- Joins a motor's worm to the crank gear in the dart feed of a toy. 50,000 a year.
- Turns on a fixed steel pin of 2 mm. Datum: this pin, z 0 at the lower thrust face. The upper thrust face is at z 6.05.
- Worm: acetal, one start, module 0.5, pitch diameter 5, 12,000 rpm; axis 8.75 away, at z 1.45. Reduction 25:1.
- Crank gear: acetal, 46 teeth, module 0.8, profile shift -0.3, axis 22.8 away, at z 3.25 to 6.75. Reduction 46:11.
- A sliding yoke passes overhead at z 6.9 and must never touch.
- Case walls are 7.2 from the pin.
- Peak torque at the crank gear: 0.25 N m. Greased.

Both mates are acetal, so this gear is nylon: unlike plastics wear each other less. The load allows plain PA6. At the peak, the pinion's teeth see 0.25/0.0184 = 14 N on 2.6 mm of shared face. With a form factor of about 0.27 that is 14/(2.6 × 0.8 × 0.27) = 25 MPa at the root.

The ratios give 25 teeth of module 0.5 for the worm and 11 of module 0.8 for the crank gear, moulded in one piece. With so few teeth the pinion needs a profile shift of +0.3, which thickens its roots; these are also rounded.

The pinion ends at z 5.85, 1.05 mm under the yoke. That is why it does not cover the crank gear's full width.

The worm teeth are straight and 2.5 mm wide, so the gear draws straight from the mould. At 13.4 mm across, it clears the walls by 0.5 mm. The bore is 2.2 mm, and the end float is 0.4 mm in all.

The part in CadQuery (millimetres):

```python
"""Feed wheel. The pin's axis is x = y = 0, and the brief's z 0 lies at z = -22.45 here."""

import math
import cadquery as cq

FINE, COARSE, PRESSURE_ANGLE, SHIFT = 0.5, 0.8, 20, 0.3
BACKLASH, ROOT_FILLET = 0.2, 0.3  # modules
FEED_WHEEL_TEETH, FEED_PINION = 25, 11
PIN_BORE = 2.2
FEED_MOTOR_Z = -21
PINION_TOP = -16.6  # the yoke passes 0.7 over it with all play taken up


def polar(radius, angle):
    return radius * math.cos(math.radians(angle)), radius * math.sin(math.radians(angle))


def teeth_between(module, teeth, shift, z0, z1, addendum=0.9):
    """Involute teeth; the first points along +x. The coarse ones carry the most, and have rounded roots."""
    alpha = math.radians(PRESSURE_ANGLE)
    pitch = module * teeth / 2
    base, tip, root = pitch * math.cos(alpha), pitch + module * (addendum + shift), pitch - module * (1.25 - shift)
    involute = lambda r: math.tan(math.acos(base / r)) - math.acos(base / r)
    half = lambda r: math.degrees(module * (math.pi / 2 + 2 * shift * math.tan(alpha) - BACKLASH / 2) / 2 / pitch + involute(pitch) - involute(max(r, base)))
    rounding = ROOT_FILLET * module if module == COARSE else 0
    foot, spread = root + rounding, math.degrees(rounding / root)
    start, sag = max(base, foot), 1 - math.sqrt(0.5)
    middle = (start + tip) / 2
    outline = cq.Workplane("XY", origin=(0, 0, z0))
    for k in range(teeth):
        turn = 360 * k / teeth
        corner = polar(root, turn - half(foot) - spread)
        outline = outline.lineTo(*corner) if k else outline.moveTo(*corner)
        if rounding:
            outline = outline.threePointArc(
                polar(root + sag * rounding, turn - half(foot) - sag * spread), polar(foot, turn - half(foot))
            )
        if start > foot:
            outline = outline.lineTo(*polar(start, turn - half(foot)))
        outline = (
            outline.threePointArc(polar(middle, turn - half(middle)), polar(tip, turn - half(tip)))
            .lineTo(*polar(tip, turn + half(tip)))
            .threePointArc(polar(middle, turn + half(middle)), polar(start, turn + half(start)))
        )
        if start > foot:
            outline = outline.lineTo(*polar(foot, turn + half(foot)))
        if rounding:
            outline = outline.threePointArc(
                polar(root + sag * rounding, turn + half(foot) + sag * spread), polar(root, turn + half(foot) + spread)
            )
    return outline.close().extrude(z1 - z0)


z = FEED_MOTOR_Z
result = (
    teeth_between(FINE, FEED_WHEEL_TEETH, 0, z - 1.25, z + 1.25)
    .union(teeth_between(COARSE, FEED_PINION, SHIFT, z + 1.25, PINION_TOP))
    .faces(">Z")
    .workplane(origin=(0, 0, 0))
    .hole(PIN_BORE)
)
```
